A manipulator's forearm is a sealed tube, 100 mm outside and 88 mm inside. We need its rear closure, which also joins the forearm to the elbow. Origin: the tube's axis at its rear face, z forward, x up.

- **Tube:** eight M3 threads on a 94 mm circle, first at 22.5 degrees.
- **Elbow bracket:** bears at z = -10, with pockets over the M3 heads that it covers. Four M5 screws at (28, ±24) and (-2, ±24) reach 7 mm past that face.
- **Cable gland:** M10 with a face seal, at (-26, 0), from the rear.
- **Two 42 mm circuit boards inside:** centres at y = ±21.5, each on two M2.5 studs 6 mm long, at x = ±17.5.

Stay behind z = 12. The forearm and its load bring 22 N m to the bracket. Sea water at 22.5 bar acts outside; the inside must stay dry. One per vehicle, 20 a year.

The difficulty is that screws enter from both faces of a wall that must not leak. Every thread except the gland's is therefore blind.

The cap is turned from 6061-T6, drilled and anodised. Its floor is 13 mm thick. The M5 holes go 10 mm in at full diameter; their drill points take 1.3 mm more and leave 1.7 mm, enough over a 4.2 mm hole. The M2.5 holes from inside are about 8 mm deep; together they would meet, but the nearest pair lies 11 mm apart sideways.

Pressure bends the floor to about 1.24 x 2.25 x (44/13)² = 32 MPa, so the threads set its thickness. The 22 N m puts only about 100 N on each upper M5 screw.

A 10 mm flange matches the tube's diameter. The spigot is 10 mm long and holds one 2 mm O-ring in a radial groove, so the seal does not depend on how hard the M3 screws are tightened. A 76 mm recess in the spigot leaves room under the boards for their leads.

The part in OpenSCAD (millimetres):

```openscad
// Wrist rear cap. The tube's rear face, the brief's z = 0, is at z = 28 here.

$fn = 96;

SLIP = 0.05;
GLAND_DEPTH = 1.55;  // radial groove for 2 mm cord
GLAND_W = 2.65;
BOARD_PITCH = 35;
WRIST_D = 100;
WRIST_BORE = 88;
WRIST_PCD = 94;
WRIST_Z = [18, 28];  // rear cap, tube
WRIST_SPIGOT = 10;
WRIST_FLOOR = 31;
BRACKET_SCREWS = [for (x = [28, -2], y = [-24, 24]) [x, y]];
WRIST_GLAND = -26;
WRIST_BOARDS = 21.5;
PITCH = [[2.5, 0.45], [5, 0.8]];
CLEARANCE = 3.4;  // M3
SIDES = [-1, 1];

back = WRIST_Z[0];
front = WRIST_Z[1];
tip = front + WRIST_SPIGOT;
eps = 0.01;

// Half the turned section, as (radius, z).
module section() {
    edge = 0.3;
    lead = 0.8;
    r = WRIST_D / 2;
    spigot = (WRIST_BORE - SLIP) / 2;
    gland = WRIST_BORE / 2 - GLAND_DEPTH;
    middle = (front + tip) / 2;
    inner = WRIST_BORE / 2 - 6;

    polygon([
        [0, back],
        [r - edge, back], [r, back + edge],
        [r, front],
        [spigot, front],
        // O-ring groove
        [spigot, middle - GLAND_W / 2],
        [gland, middle - GLAND_W / 2],
        [gland, middle + GLAND_W / 2],
        [spigot, middle + GLAND_W / 2],
        [spigot, tip - lead], [spigot - lead, tip],
        [inner, tip],
        [inner, WRIST_FLOOR],
        [0, WRIST_FLOOR]
    ]);
}

// A hole that opens at z = 0 and runs up to depth.
module drilled(d, depth) {
    translate([0, 0, -eps])
        cylinder(d = d, h = depth + eps);
}

// Blind thread, drilled two pitches deeper.
module tapped(d, depth) {
    pitch = lookup(d, PITCH);
    drilled(d, depth);
    drilled(d - pitch, depth + 2 * pitch);
}

difference() {
    rotate_extrude($fn = 288)
        section();

    for (k = [0 : 7])
        rotate([0, 0, 22.5 + k * 360 / 8])
            translate([WRIST_PCD / 2, 0, back])
                drilled(CLEARANCE, front - back + eps);

    for (p = BRACKET_SCREWS)
        translate([p[0], p[1], back])
            tapped(5, 8.4);

    translate([WRIST_GLAND, 0, back])
        drilled(10, WRIST_FLOOR - back + eps);  // M10

    for (i = SIDES, j = SIDES)
        translate([i * BOARD_PITCH / 2, j * WRIST_BOARDS, WRIST_FLOOR])
            mirror([0, 0, 1])
                tapped(2.5, 7);
}
```
